- A raised stand on which a desk robot sets down small parts, to show that it works at two heights.
- Set-down surface at least 90 mm above the deck, with two shallow round seats 8 mm across.
- Deck: tapped M5 holes at (±46.5, ±20) and (±33.5, ±33) mm from the stand's centre. The threads start 5 mm below the surface.
- Fasteners on hand: M5 x 16 cap screws, heads 8.5 mm across; 6 mm of thread must engage.
- Parts weigh up to 0.5 kg and are put down gently from above.
- The whole unit is carried by hand, so weight counts.
- Used indoors; 100 a year.

Height with little weight asks for a hollow box. The stand is 80 x 53 mm and 104 high, with 4 mm walls and top. The cavity takes out 72 x 45 x 100 mm, or 324 of the block's 441 cm³.

It is printed in resin, as 100 a year don't carry a mould. The box is open below, so liquid resin drains out after printing, and the deck closes it in use.

The two seats in the top are 8 mm across and 2.5 deep. They stop 1.5 mm short of the cavity, so the top stays closed. Four more round recesses of the same depth are in the front and one side. The top edges are rounded to 1.5 mm.

Eight lugs at the foot take the screws. With 4.8 mm under each head, 6.2 mm of the screw engages in the deck. Their roots are rounded to 4.5 mm.

The part in CadQuery (millimetres):

```python
"""Upright fixture."""

import math
import cadquery as cq

FIXTURE_W = 80
LUG = 13
LUG_H = 10
LUG_R = 4.5
M5_SINK = 5.2
BLOCK_L = 53
BLOCK_H = 104
BLOCK_WALL = 4
CLEAR = {1.6: 1.8, 2: 2.4, 2.5: 2.9, 3: 3.4, 4: 4.5, 5: 5.5}  # clearance holes
SINK = {1.6: 3.3, 2.5: 4.8, 3: 6, 5: 9}  # counterbores
UP = (True, True, False)


def lug_places(length):
    """Each lug's root on the fixture's wall, and the way it points."""
    x, y = (FIXTURE_W - LUG) / 2, (length - LUG) / 2
    sides = [(s * FIXTURE_W / 2, t, 90 - 90 * s) for s in (1, -1) for t in (-y, y)]
    return sides + [(t, s * length / 2, 90 * s) for s in (1, -1) for t in (-x, x)]


def lug():
    k = LUG_R * (1 - math.sqrt(0.5))
    body = (
        cq.Workplane("XZ")
        .moveTo(LUG_R, LUG_H)
        .threePointArc((k, LUG_H + k), (0, LUG_H + LUG_R))
        .lineTo(0, 0)
        .lineTo(LUG, 0)
        .lineTo(LUG, LUG_H)
        .close()
        .extrude(LUG / 2, both=True)
    )
    clearance = cq.Workplane("XY").moveTo(LUG / 2, 0).circle(CLEAR[5] / 2).extrude(LUG_H)
    sink = (
        cq.Workplane("XY", origin=(0, 0, LUG_H - M5_SINK))
        .moveTo(LUG / 2, 0)
        .circle(SINK[5] / 2)
        .extrude(M5_SINK + LUG_R)
    )
    return body.cut(clearance).cut(sink)


part = (
    cq.Workplane("XY")
    .box(FIXTURE_W, BLOCK_L, BLOCK_H, centered=UP)
    .faces(">Z")
    .edges()
    .fillet(1.5)
    .cut(
        cq.Workplane("XY").box(
            FIXTURE_W - 2 * BLOCK_WALL, BLOCK_L - 2 * BLOCK_WALL, BLOCK_H - BLOCK_WALL, centered=UP
        )
    )  # open below
)

one_lug = lug()
for x, y, a in lug_places(BLOCK_L):
    part = part.union(one_lug.rotate((0, 0, 0), (0, 0, 1), a).translate((x, y, 0)))

depth = BLOCK_WALL - 1.5
part = part.cut(
    cq.Workplane("XY", origin=(0, 0, BLOCK_H))
    .pushPoints([(18, 9), (-13, -14)])
    .circle(8 / 2)
    .extrude(-depth)
)
for x, z, d in ((5, 88, 9), (-23, 78, 9), (18, 66, 5)):
    part = part.cut(
        cq.Workplane("XZ", origin=(x, -BLOCK_L / 2, z)).circle(d / 2).extrude(-depth)
    )
part = part.cut(
    cq.Workplane("YZ", origin=(FIXTURE_W / 2, -11, 40)).circle(4).extrude(-depth)
)

result = part
```
